A picking robot's arm is driven by a gearbox that needs a rigid upright support under the head plate. Datum: the shoulder axis, x outward along the arm, y up.

- Gearbox: spigot 110 mm, 20 mm long; flange 145 mm; sixteen M5 screws on a 135 mm circle, the first on the x axis, reaching 12 mm into this part.
- Head plate: underside at y = 85. M10 screws at x = -106.5, -39 and 62; 8 mm dowels at x = -67.5 and -13, 12 mm deep in this part. All lie 10 mm from the face toward the arm.
- A spacer lies on the face toward the arm. Three M12 x 65 screws pass through to it at x = -86, y = 64.5, 12 and -40.5.
- Zeroing fixture: 10 mm pins at (-54, 63) and (46, 60), a 6 mm hole at (21.5, 70.5).
- Torque about the axis: 400 N m peak, 625 N m in an emergency stop.
- Dry hall; 300 a year.

The gearbox needs a true bore and a flat face square to it, so I mill a 20 mm plate of 6061-T6 and cut seat, face and screw ring in one holding. The thickness equals the spigot's length. It leaves 5 mm of metal on either side of the M10 threads in the top edge, and about 2 mm behind the fourteen blind M5 holes; the other two go through.

Below the axis the outline is a 73 mm radius, just outside the gearbox's 72.5 mm flange. Behind, it runs back to x = -117 and down to a rounded heel, which takes in the lowest M12 screw. Those screws get counterbores 12 mm deep, so their heads lie flush.

The top edge is 190 mm long and spreads the M10 screws over 168.5 mm. The emergency torque then pulls with about 625/0.1685 = 3.7 kN at the end screws. Dowel seats are reamed 0.02 mm under size and have lead-ins.

The part in CadQuery (millimetres):

```python
"""Bracket. Lies flat: y is up in the robot, z = 0 is the face toward the arm."""

import math
import cadquery as cq

LEAD = 0.5  # lead-in chamfer of seats and spigots
PRESS = 0.02  # seats of dowels and pins are reamed this much under
CORE = {4: 3.3, 5: 4.2, 6: 5, 8: 6.8, 10: 8.5, 12: 10.2, 16: 14}
CLEAR = {4: 4.5, 5: 5.5, 6: 6.6, 8: 9, 10: 11, 12: 13.5}
COUNTERBORE = {4: 8, 5: 10, 6: 11, 8: 15, 10: 18, 12: 20}
DRILL_POINT = 140


def polar(r, angle):
    return r * math.cos(math.radians(angle)), r * math.sin(math.radians(angle))


def circle_of(r, count, start=0):
    return [polar(r, start + k * 360 / count) for k in range(count)]


PLATE_Z = 85
BRACKET_T = 20
BRACKET_R = 73
BRACKET_BACK, BRACKET_KNEE, BRACKET_HEEL, BRACKET_HEEL_R = -117, 50, (-105.5, -54), 20
BRACKET_SCREWS, BRACKET_DOWELS = (-106.5, -39, 62), (-67.5, -13)  # in the top edge
EDGE_TAP, EDGE_DRILL = 24, 28
DOWEL_D = 8
DOWEL_SEAT = 13
TIE_X, TIE_HEIGHTS, TIE_CBORE = -86, (64.5, 12, -40.5), 12
ZERO_PINS = [(-54, 63), (46, 60)]
ZERO_PIN_D = 10
ZERO_HOLE, ZERO_HOLE_D = (21.5, 70.5), 6
GEAR_PILOT = 110
GEAR_SCREWS = circle_of(135 / 2, 16)
GEAR_THROUGH = [GEAR_SCREWS[11], GEAR_SCREWS[13]]
GEAR_TAP, GEAR_DRILL = 14, 17


def section(*points):
    """A half section (radius, height), revolved about Z."""
    return cq.Workplane("XZ").polyline(points).close().revolve(360, (0, 0, 0), (0, 1, 0)).val()


def point_of(d):
    return d / 2 / math.tan(math.radians(DRILL_POINT / 2))


def seat(d, depth, lead):
    """A blind hole from z = 0 downward, with a lead-in and a drill's point."""
    r = d / 2
    return section((0, 0), (r + lead, 0), (r, -lead), (r, -depth), (0, -depth - point_of(d)))


def tapped(d, depth, drilled):
    """A blind tapped hole from z = 0 downward, drilled deeper than its thread."""
    r, core = d / 2, CORE[d] / 2
    return section((0, 0), (r, 0), (r, -depth), (core, -depth), (core, -drilled), (0, -drilled - point_of(CORE[d])))


def tangent_from(point, centre, radius, side):
    """Where a line from the point touches the circle."""
    dx, dy = point[0] - centre[0], point[1] - centre[1]
    x, y = polar(radius, math.degrees(math.atan2(dy, dx) + side * math.acos(radius / math.hypot(dx, dy))))
    return centre[0] + x, centre[1] + y


chin = tangent_from(BRACKET_HEEL, (0, 0), BRACKET_R, 1)
gear_tap = tapped(5, GEAR_TAP, GEAR_DRILL)
edge_tap = tapped(10, EDGE_TAP, EDGE_DRILL)
dowel_seat = seat(DOWEL_D - PRESS, DOWEL_SEAT, LEAD)

bracket = (
    cq.Workplane("XY")
    .moveTo(BRACKET_R, 0)
    .lineTo(BRACKET_R, PLATE_Z)
    .lineTo(BRACKET_BACK, PLATE_Z)
    .lineTo(BRACKET_BACK, BRACKET_KNEE)
    .lineTo(*BRACKET_HEEL)
    .lineTo(*chin)
    .threePointArc((0, -BRACKET_R), (BRACKET_R, 0))
    .close()
    .extrude(BRACKET_T)
    .edges(cq.selectors.NearestToPointSelector((*BRACKET_HEEL, BRACKET_T / 2)))
    .fillet(BRACKET_HEEL_R)
)

bracket = (
    bracket.copyWorkplane(cq.Workplane("XY", origin=(0, 0, BRACKET_T)))
    .pushPoints([(0, 0)])
    .cskHole(GEAR_PILOT, GEAR_PILOT + 2 * LEAD, 90)
    .pushPoints([p for p in GEAR_SCREWS if p not in GEAR_THROUGH])
    .cutEach(lambda loc: gear_tap.moved(loc), True)
    .pushPoints(GEAR_THROUGH)
    .hole(5)
    .pushPoints([(TIE_X, h) for h in TIE_HEIGHTS])
    .cboreHole(CLEAR[12], COUNTERBORE[12], TIE_CBORE)
    .pushPoints(ZERO_PINS)
    .cskHole(ZERO_PIN_D - PRESS, ZERO_PIN_D - PRESS + 2 * LEAD, 90)
    .pushPoints([ZERO_HOLE])
    .hole(ZERO_HOLE_D)
)

# the top edge: local y runs along x
bracket = (
    bracket.copyWorkplane(cq.Workplane("ZX", origin=(0, PLATE_Z, BRACKET_T / 2)))
    .pushPoints([(0, x) for x in BRACKET_SCREWS])
    .cutEach(lambda loc: edge_tap.moved(loc), True)
    .pushPoints([(0, x) for x in BRACKET_DOWELS])
    .cutEach(lambda loc: dowel_seat.moved(loc), True)
)

result = bracket
```
